A robot's wrist swings between two cheeks. A gear locates it on the left; on the right this part supports it and lets the cables through. Distances are from the wrist's right face, outward.

- Bearing in the wrist: 40 x 52 x 7, from -3.5 to 3.5. It must not locate the wrist sideways; allow 0.4 mm of movement.
- Cheek: from 7.8 to 13, with a 43 mm bore and four M3 threads on a 51 mm circle, right through. The part goes in from outside, where a pocket 62 mm across is free.
- Load: the wrist, tool and payload weigh about 90 N, and more at quick starts.
- Motion: ±135° at up to 540°/s.
- A braided bundle of about 5 mm passes through and flexes; give it all the room there is.
- 300 a year, inside a sealed, greasy housing.

Sideways freedom comes first. The journal is 39.98 mm, 0.02 loose in the bearing, and its shoulder stands at 4.0, half a millimetre clear of the inner ring. The wrist can shift by the 0.4 mm asked and still be located by the gear alone.

From the journal the part steps up to a 42.96 mm pilot in the cheek and a 58 mm flange, 3.5 thick, on four M3. Everything slides in from outside in one move.

The bore is 35 mm. That leaves a wall of 2.5 mm in the journal, which is ample for 90 N in steel, and gives the small bundle room to swing instead of rubbing. Edges are chamfered by up to 0.8 mm for the braid's sake.

C45 gives the bearing a firm, wear-resistant seat. Journal and pilot are turned in one chucking, so they run true to each other; then the flange is drilled.

The model, in FreeCAD:

```python
"""Wrist trunnion."""

import math
import FreeCAD as App
import Part
from FreeCAD import Vector

SEAT_PLAY = 0.02
PILOT_PLAY = 0.04
WRIST = dict(face=32, fork=39, spigot=3.5, wall=6)
CLEAR = {2: 2.4, 3: 3.4, 4: 4.5, 5: 5.5, 6: 6.6, 8: 9, 10: 11}


def bolts(m, count, pcd, start=0):
    """A bolt circle: thread or pin size, count, diameter and first angle."""
    turns = [math.radians(start + 360 * k / count) for k in range(count)]
    return dict(m=m, at=[(pcd / 2 * math.cos(t), pcd / 2 * math.sin(t)) for t in turns])


WRIST_TRUNNION = dict(seam=WRIST, bearing=(40, 52, 7), bore=35, pilot=43, od=58, flange=3.5, fixing=bolts(3, 4, 51, 45))


def profile(points):
    """A closed polygon on the XZ plane, for revolving."""
    return Part.Face(Part.makePolygon(points + points[:1]))


def turned(z0, outside, inside, edge=0.4):
    """The half section of a round piece that starts at z0; each step is (diameter, the z at which it ends). Outer corners are chamfered."""
    def stairs(steps):
        points, before = [], z0
        for d, z in steps:
            points += [Vector(d / 2, 0, before), Vector(d / 2, 0, z)]
            before = z
        return points

    points, out = stairs(outside) + stairs(inside)[::-1], []
    for k, p in enumerate(points):
        a, b = points[k - 1] - p, points[(k + 1) % len(points)] - p
        size = min(edge, 0.4 * a.Length, 0.4 * b.Length)
        if size > 0.15 and a.cross(b).y > 0:
            out += [p + a * (size / a.Length), p + b * (size / b.Length)]
        else:
            out.append(p)
    return profile(out)


t = WRIST_TRUNNION
seam = t["seam"]

face = seam["fork"] - seam["face"] + seam["wall"]
top = face + t["flange"]

section = turned(
    seam["spigot"] - t["bearing"][2] - 1,
    [(t["bearing"][0] - SEAT_PLAY, seam["spigot"] + 0.5), (t["pilot"] - PILOT_PLAY, face), (t["od"], top)],
    [(t["bore"], top)],
    0.8,
)
part = section.revolve(Vector(0, 0, 0), Vector(0, 0, 1), 360)

holes = [Part.makeCylinder(CLEAR[t["fixing"]["m"]] / 2, t["flange"], Vector(x, y, face)) for x, y in t["fixing"]["at"]]
result = part.cut(holes).removeSplitter()
Part.show(result)
```
